Air tubes and cables cross the lower part of a stacking station in two places: along a side tie, and across the rear between two uprights. They need cover from splinters and feet. One design should do for both places. Two stations a plant, five plants a year: 20 pieces.

Both places have the same layout. Measured along the run from the station's middle, the frame offers tapped M4 holes at −185 and +185 mm. Lines arrive from the negative end, where one of the runs has a cable clip at −335. From +226 onward they turn off one by one to their terminals.

One run holds one 10 mm cable, two 6 mm tubes, two 4 mm leads and two 3 mm leads; the other holds about as much. Allow for a few additions. The hall is dry and dusty, and there is no load beyond the lines' own weight.

Standard PVC trunking, 40 x 30 mm with 2 mm walls, covers this without any part of our own to form. Inside it is 36 x 26 mm, or 936 mm². The listed lines, each counted as a square, take about 220 mm², so additions fit.

The piece is sawn to 540 mm, from −320 to +220. It starts just past the cable clip and stops 6 mm before the first line turns off. Both ends stay open.

Two 4.5 mm holes in the back, at ±185 mm, match the tapped holes in both places, so one piece serves either run. Opposite each is a 9 mm hole in the front, which lets the M4 screw's 8 mm head and the driver through. The duct can then be screwed on as a closed length.

The model, in CadQuery:

```python
"""Low duct."""

import cadquery as cq

BOTH = (-1, 1)
UPRIGHT_Y = {-1: 290, 1: 185}  # at the front and at the rear
DUCT_W = 40
DUCT_H = 30
DUCT_WALL = 2
DRIVER_HOLE = 9
LOW_DUCT_FROM = -320
LOW_DUCT_TO = 220
CLEAR = {4: 4.5, 5: 5.5, 6: 6.6, 10: 11, 12: 13.5, 16: 17.5}


def trunking(w, h, start, end):
    return (
        cq.Workplane("XY")
        .workplane(offset=start)
        .rect(w, h)
        .rect(w - 2 * DUCT_WALL, h - 2 * DUCT_WALL)
        .extrude(end - start)
    )


duct = trunking(DUCT_W, DUCT_H, LOW_DUCT_FROM, LOW_DUCT_TO)
for face, size in ((-1, CLEAR[4]), (1, DRIVER_HOLE)):
    holes = (
        cq.Workplane("XZ", origin=(0, face * DUCT_H / 2, 0))
        .pushPoints([(0, end * UPRIGHT_Y[1]) for end in BOTH])
        .circle(size / 2)
        .extrude(2 * DUCT_WALL, both=True)
    )
    duct = duct.cut(holes)

result = duct
```
